A thin rolled wall guards the gear ring of a headstock. It needs a foot to fix it to the upright plate behind.

Sizes are from the spindle's axis, angles from straight up.

- The wall is 2 mm sheet with an inside radius of 333 mm, 70 mm deep. It covers 140° to each side and is open below. It weighs about 1.8 kg.
- The upright is a plate 500 mm wide that reaches 358 mm above the axis; a disc of 355 mm radius stands out at its sides. It has M5 threads on radius 344 at 0°, 60° and 120° to each side.
- Below, the flanges of a removable skirt begin 280 mm under the axis and must stay free.
- Gear teeth turn inside, up to radius 305.

The wall must come off in one piece for work on the ring, after the skirt and the chuck plate in front, which has a radius of 335 mm. Spatter lands on it. We build 60 a year.

The wall needs a flat rim to stand on. A separate arc of 2 mm DC01, laser-cut and welded to it, avoids flanging a rolled strip, which would need a tool that 60 a year do not pay for.

The arc runs from radius 333 to 355. Its inner edge is flush with the wall's inside, and its outer edge ends with the upright's disc at the sides. The 22 mm width leaves about 4 mm between the wall and the M5 button heads on radius 344, enough for a small weld.

It covers the same 140° to each side as the wall. Its ends lie 272 mm below the axis at most, 8 mm above the skirt's flanges. Five 5.5 mm holes match the threads. Flange and wall are coated together after welding.

CAD program (build123d, mm):

```python
"""Gear guard flange. +x is straight up on the machine; z = 0 lies on the upright."""

from functools import cache
from math import cos, radians, sin
from build123d import *

CLEAR = {4: 4.5, 5: 5.5, 6: 6.6, 8: 9, 10: 11, 12: 13.5, 16: 17.5}
UP = (0, 0, 1)
DOWN = (0, 0, -1)
SHEET = 2


def polar(r, angles):
    return [(r * cos(radians(a)), r * sin(radians(a))) for a in angles]


def on(z, points):
    return [(x, y, z) for x, y in points]


DISC_R = 355
GUARD_R = 335
GUARD_SCREW_R = 344
HEAD_GUARD_ARC = 140
GUARD_SCREWS = polar(GUARD_SCREW_R, (-120, -60, 0, 60, 120))


def facing(places, way=UP):
    """Places whose z axis points that way."""
    return [Location(Plane(at, z_dir=way)) for at in places]


def drill(places, d, depth, along=DOWN):
    with Locations(*facing(places, along)):
        Cylinder(d / 2, depth, align=(Align.CENTER, Align.CENTER, Align.MIN), mode=Mode.SUBTRACT)


def guard_arc(half_angle, width, height):
    """A ring guard's round part, outward from the inside of its wall; it is open below."""
    with BuildSketch(Plane.XZ.rotated((0, 0, -half_angle))) as section:
        with Locations((GUARD_R - SHEET, 0)):
            Rectangle(width, height, align=Align.MIN)
    revolve(section.sketch, Axis.Z, 2 * half_angle)


def guard_flange(half_angle):
    with BuildPart() as flange:
        guard_arc(half_angle, DISC_R - GUARD_R + SHEET, SHEET)
        drill(on(SHEET, GUARD_SCREWS), CLEAR[5], SHEET)
    return flange.part


@cache
def make_gear_guard_flange():
    return guard_flange(HEAD_GUARD_ARC)


result = make_gear_guard_flange()
```
